This is the outer side plate of a box girder in a 10 t rail cart, and 60 are needed a year. Measure from mid-length and down from the deck's underside: end plates stand at ±1782, the bottom flange's top lies 473 down, and bent bearing seats run in from each end 294 down, then turn downward at ±1198 with an outside bend of 40 radius. Each seat passes up to 59 kN into the plate, and an M20 nut stands on it at ±1408, in the plate's own plane, and needs a spanner. The outside also carries a cable gland M16 × 1.5 at +200, 213 down; a holder on two M8 bolts at +180 and +360, 288 down; and two data plates centred at −39 and −251, 391 down, each on four 3 mm rivets at ±97 and ±64.5. It works indoors, in dust.

The plate must carry shear from the bearing seats and also serve as a mounting face. I laser-cut it from 15 S235, 3564 long, then drill and tap it.

It is 473 deep between the axles and 294 deep over them, so it stands directly on the bearing seats. The notch corners have a radius of 39 to follow the seat's bend.

The M20 nuts would collide with the plate, so a window 110 wide and 56 high opens above each. That leaves 238 of depth: 59 kN / (238 × 15) is 17 MPa in shear, so the window costs little strength.

The thickness also gives the gland and the M8 bolts full threads without welded nuts. Eight 3 mm holes take the data plates' rivets. All the small holes lie in the deep middle part, away from the seats.

The part in CadQuery (millimetres):

```python
"""Left web. x runs along the cart from mid-length, and y up from the tips of the wheel flanges, so the deck's underside lies at y = 558."""

import cadquery as cq

SIDES = ENDS = (-1, 1)
CORNERS = [(side, end) for end in ENDS for side in SIDES]
TRACK = 20  # height of the rail heads
DECK_L = 3600
DECK_T = 12
DECK_Z = TRACK + 550
OVERHANG = 8
UNDER_DECK = DECK_Z - DECK_T
SKIN_T = 10
INSIDE_Y = DECK_L / 2 - OVERHANG - SKIN_T
WHEEL_D = 300
FLANGE_D = WHEEL_D + 2 * TRACK
AXLE_Y, AXLE_Z = 1300, FLANGE_D / 2
CLEARANCE = TRACK + 50
WEB_T = 15
BOTTOM_FLANGE_T = 15
WEB_FOOT = CLEARANCE + BOTTOM_FLANGE_T
CORD_Y, CORD_Z = 200, TRACK + 325  # where the pendant's cord leaves the left girder
BOX_TOP = 81
BOX_SIDE = 89
SHIM_T = 1
SEAT_T = 12
SEAT_BEND = 25
SEAT_STOCK = 3  # milled off the four seats in one setting of the welded frame
SEAT_Z, SEAT_Y = AXLE_Z + BOX_TOP + SHIM_T, AXLE_Y - BOX_SIDE - SHIM_T
SEAT_TOP = SEAT_Z + SEAT_T
SEAT_BACK = SEAT_Y - SEAT_T
TOP_BOLT = 108
WINDOW_W, WINDOW_H = 110, 56
GLAND_D = 16
HOLDER_Y = 270
HOLDER_BOLTS, HOLDER_BOLT_Z = (-90, 90), TRACK + 250
PLATE_L = 210
PLATE_H = 145
PLATE_YS = (-39, -251)
PLATE_Z = TRACK + 147
RIVET_INSET = 8
RIVET_D = 3
RIVETS = [(side * (PLATE_L / 2 - RIVET_INSET), end * (PLATE_H / 2 - RIVET_INSET)) for side, end in CORNERS]


def both_ways(points):
    """A half outline and its mirror image across the second axis."""
    return [*points, *[(-u, v) for u, v in reversed(points)]]


def web_blank(notch_y):
    """A girder's web: deep between the axles, notched over them."""
    return (
        cq.Workplane("XY")
        .polyline(both_ways([(notch_y, WEB_FOOT), (notch_y, SEAT_TOP), (INSIDE_Y, SEAT_TOP), (INSIDE_Y, UNDER_DECK)]))
        .close()
        .extrude(WEB_T / 2, both=True)
        .edges("|Z")
        .edges(cq.selectors.BoxSelector((-notch_y - 1, SEAT_TOP - 1, -1), (notch_y + 1, SEAT_TOP + 1, 1)))
        .fillet(SEAT_BEND + SEAT_T + SEAT_STOCK - 1)
    )


def outer_web():
    # window for the axle box's nut
    windows = (
        cq.Workplane("XY")
        .pushPoints([(end * (AXLE_Y + TOP_BOLT), SEAT_TOP) for end in ENDS])
        .box(WINDOW_W, 2 * WINDOW_H, 2 * WEB_T)
        .edges("|Z")
        .fillet(8)
    )
    return web_blank(SEAT_BACK).cut(windows)


web = (
    outer_web()
    .faces(">Z")
    .workplane(origin=(0, 0, 0))
    .pushPoints([(CORD_Y, CORD_Z)])
    .hole(GLAND_D)  # tapped for the cord's gland
    .pushPoints([(HOLDER_Y + y, HOLDER_BOLT_Z) for y in HOLDER_BOLTS])
    .hole(8)
    .pushPoints([(y + u, PLATE_Z + v) for y in PLATE_YS for u, v in RIVETS])
    .hole(RIVET_D)
)

result = web
```
